- Front panel for a lathe's five controls: speed knob, emergency stop, jog button, pilot lamp and coolant switch, from top to bottom.
- It closes a pocket in a cast-iron gearbox front. Datum: the pocket's lower left corner. The pocket is 44 wide, 308 high and 64 deep.
- Flat iron land round it: from 11 mm left of the datum to 54 mm right, and from 10 mm below to 318 mm above.
- All five controls have 22 mm threaded bodies. Heads measure up to 42 mm across; contact blocks are up to 40 mm high and 47 mm deep. The jog button and coolant switch have a 3 mm lug against turning. The lamp's nut suits a 2 mm panel.
- The stop button is struck with up to 150 N.
- Coolant splashes and oily hands; 300 a year.

A flat plate is enough, since the iron land supports it all round. It is laser-cut from 2 mm 5052 aluminium, which suits the lamp's nut and does not rust when the white powder coat is scratched. White is wrong behind the stop button, though: ISO 13850 asks for a yellow background there. So a self-adhesive yellow polyester ring, 60 mm outside and 22.3 mm inside, is stuck on the coat under the button's collar. It shows at least 9 mm all round the head, and coolant cannot run beneath it to the hole.

The plate measures 62 x 326 mm, just inside the land. The five 22.3 mm holes stand on the pocket's centreline, the upper four at 65 mm pitch. That leaves 24 mm between the speed knob's collar and the stop button's head, and 25 mm between contact blocks for wires. The jog and coolant-switch holes have a 3.2 mm notch for the lug.

At the same pitch the lowest hole would be 22 mm above the pocket's lower end, and the coolant switch's 40 mm contact block would leave only 2 mm for the wire that enters its lower end. So this hole and its notch stand 10 mm higher, 32 mm above the datum, which leaves 12 mm. The lamp above has no contact block, so 24 mm remain between its 22 mm body and the switch's block.

Taken as a strip across the 44 mm pocket, 150 N gives 1,650 N mm. Beside the hole 43 mm of width remain, so the stress is about 58 N/mm², well within this alloy.

Six M4 screws sit 5 mm from the edges, outside the pocket. The middle pair keeps the long sides down.

On the bare land, coolant would creep under the plate to the stop button's contacts. So the plate is fitted on an unbroken 2 mm bead of oil-resistant silicone sealant, laid on the land round the pocket and round each screw hole. Whoever takes the plate off cuts this bead and lays a new one.

CAD program (OpenSCAD, mm):

```openscad
// Button plate. The datum, the pocket's lower left corner, lies at x = 479, z = 528;
// the iron land lies at y = -350, and z points up.
// The plate is fitted on a bead of silicone sealant; a yellow ring of 60 is stuck round the stop button's hole.

$fn = 96;

CLEAR_4 = 4.5;  // clearance hole for M4
SHEET = 2;
BOX_Y = [-350, -125];
BOX_Z = [518, 846];
STRIP_X = [470, 532];
BUTTON_X = 501;
BUTTON_Z = [810, 745, 680, 615, 560];  // the lowest leaves 12 for the wire under its contact block
STRIP_SCREWS = [for (x = [475, 527], z = [524, 712, 840]) [x, z]];

// A rectangle with rounded corners, from the spans of its sides.
module pad(us, vs, radius) {
    offset(r = radius) offset(delta = -radius)
        translate([us[0], vs[0]])
            square([us[1] - us[0], vs[1] - vs[0]]);
}

module drill(spots, d) {
    for (p = spots)
        translate(p) circle(d = d);
}

// Drawn in x and z, with the thickness towards the front.
translate([0, BOX_Y[0], 0])
    rotate([90, 0, 0])
        linear_extrude(SHEET)
            difference() {
                pad(STRIP_X, [BOX_Z[0] + 1, BOX_Z[1] - 1], 2);
                drill([for (z = BUTTON_Z) [BUTTON_X, z]], 22.3);  // 22 mm devices
                for (z = [BUTTON_Z[2], BUTTON_Z[4]])
                    translate([BUTTON_X - 3.2 / 2, z])
                        square([3.2, 12.95]);
                drill(STRIP_SCREWS, CLEAR_4);
            }
```
